The upper end of a vacuum interrupter's ceramic tube is closed by this cap, which is part of the vacuum wall. From its outer face as datum, the metallised ceramic face lies 16.1 mm below, under 0.1 mm of filler; it is 112 mm outside and 100 mm inside, with 0.4 mm chamfers. A collar 54.8 mm across passes through the middle from inside and laps the inner face out to 60 mm. A ring-shaped shield also stands on that face and needs it flat to 100 mm. The cap is joined to the ceramic with silver-copper filler near 820 °C. Copper or steel then shrinks about 10 millionths per kelvin more than alumina, which must not crack. Outside air presses on the cap with up to 900 N. The annual quantity is 12,000.

Over 800 K a steel rim 106 mm across shrinks 0.85 mm more than the ceramic. The cap must give way, because the ceramic cannot.

It is drawn from 1.5 mm 304L, 107 mm across, which sets the rim near the middle of the ceramic's face. The last 7.5 mm of the rim is bored out to 0.7 mm. In bending that is about a tenth as stiff as the full wall, so the rim yields on cooling. A 1.5 mm taper leads into the thin part and avoids a sharp step.

The floor keeps its full thickness against air pressure. A 2 mm inside corner radius suits drawing and leaves exactly 100 mm flat for the shield. The 55 mm hole gives the collar 0.2 mm of play. Nickel plating lets the filler wet the steel.

CAD program (FreeCAD, mm):

```python
"""Moving end cap, drawn upside down: its outer face is z = 0 and its rim points up, toward the ceramic."""

import FreeCAD as App
import Part
from FreeCAD import Vector

CAP_D = 107
MOVING_CAP_H = 16
CAP_T = 1.5
SEAL_T, SEAL_L, SEAL_TAPER = 0.7, 7.5, 1.5  # the cap's thin rim, which yields as it cools on the ceramic
BEND_R = 2  # inside radius of drawn corners
COLLAR_D = 55


def round_bottomed(radius, bottom, top, bend):
    """An upright cylinder with its bottom edge rounded."""
    body = Part.makeCylinder(radius, top - bottom, Vector(0, 0, bottom))
    rim = [e for e in body.Edges if abs(e.CenterOfMass.z - bottom) < 1e-6]
    return body.makeFillet(bend, rim)


h = MOVING_CAP_H
hole = COLLAR_D

r = CAP_D / 2
cup = round_bottomed(r, 0, h, BEND_R + CAP_T)
cup = cup.cut(round_bottomed(r - CAP_T, CAP_T, h, BEND_R))
cup = cup.cut(Part.makeCylinder(hole / 2, h))
cup = cup.cut(Part.makeCone(r - CAP_T, r - SEAL_T, SEAL_TAPER, Vector(0, 0, h - SEAL_L - SEAL_TAPER)))
cup = cup.cut(Part.makeCylinder(r - SEAL_T, SEAL_L, Vector(0, 0, h - SEAL_L)))

result = cup.removeSplitter()
Part.show(result)
```
